Six swing bolts clamp the lid of a steam steriliser. Each turns on a 10 mm pin held between two of these pieces, so we need 7,200 a year.

Take the pin's axis as datum:
- The vessel's flange is 446 mm across and 26 mm high, 13 mm above and below the pin. The pin lies 237 mm from the vessel's axis.
- The bolt's eye is 14 mm wide. The inner face of each piece stands 7.5 mm from the bolt's middle plane.
- The pin's retainers are 46 mm apart, across the pair.
- The lid's forks begin 24 mm above the pin; the deck's trim ends 15.5 mm below it.

The bolt pulls upward with 6.4 kN when the safety valve opens and 9.5 kN in the pressure test, shared by the pair. Both pieces are joined to the flange before the pin goes in, so expect some misalignment. The place is outside the steam, but gets wet and is wiped with ethanol.

Half a bolt's pull, 4.8 kN in the test, has to go from the pin into the flange over a lever of 14 mm. A block 15 mm thick and as high as the flange, 26 mm, sees 4800 × 14.1 / (15 × 26² / 6) = 40 MPa where it is welded on. The yield of 304 is about 205 MPa, and 304 welds readily to the flange.

Two such blocks and the 15 mm between them measure 45 mm, so the pin's retainers keep 1 mm of play.

The outline is laser-cut from plate. The pin's hole is drilled, to be round and straight through all 15 mm. At 10.3 mm it gives the pin 0.3 mm of play, because two separately welded pieces never line up exactly.

The block ends 14 mm beyond the pin, which leaves 8.8 mm of steel outside the hole. Its outer corners are rounded by 2 mm, since hands work here. The back is straight; at its far side it stands about 1 mm off the round flange, and the weld fills that.

The part in OpenSCAD (millimetres):

```openscad
// Lug. In the plane of the bolt's swing, about the pin.

$fn = 96;

RING_R = 223;
FLANGE_H = 26;
BOLT_R = 237;
PIN_D = 10;
PIN_PLAY = 0.3;
LUG_T = 15;
LUG_GAP = 15;
LUG_OUT = 14;
CORNER_R = 2;

// How far out the flange's skin lies, y beside a radius.
function ring_x(y) = sqrt(pow(RING_R, 2) - pow(y, 2));

back = BOLT_R - ring_x(LUG_GAP / 2);

module outline() {
    difference() {
        hull() {
            translate([-back, -FLANGE_H / 2])
                square([back, FLANGE_H]);
            for (side = [-1, 1])
                translate([LUG_OUT - CORNER_R, side * (FLANGE_H / 2 - CORNER_R)])
                    circle(r = CORNER_R);
        }
        circle(d = PIN_D + PIN_PLAY);
    }
}

linear_extrude(height = LUG_T, center = true)
    outline();
```
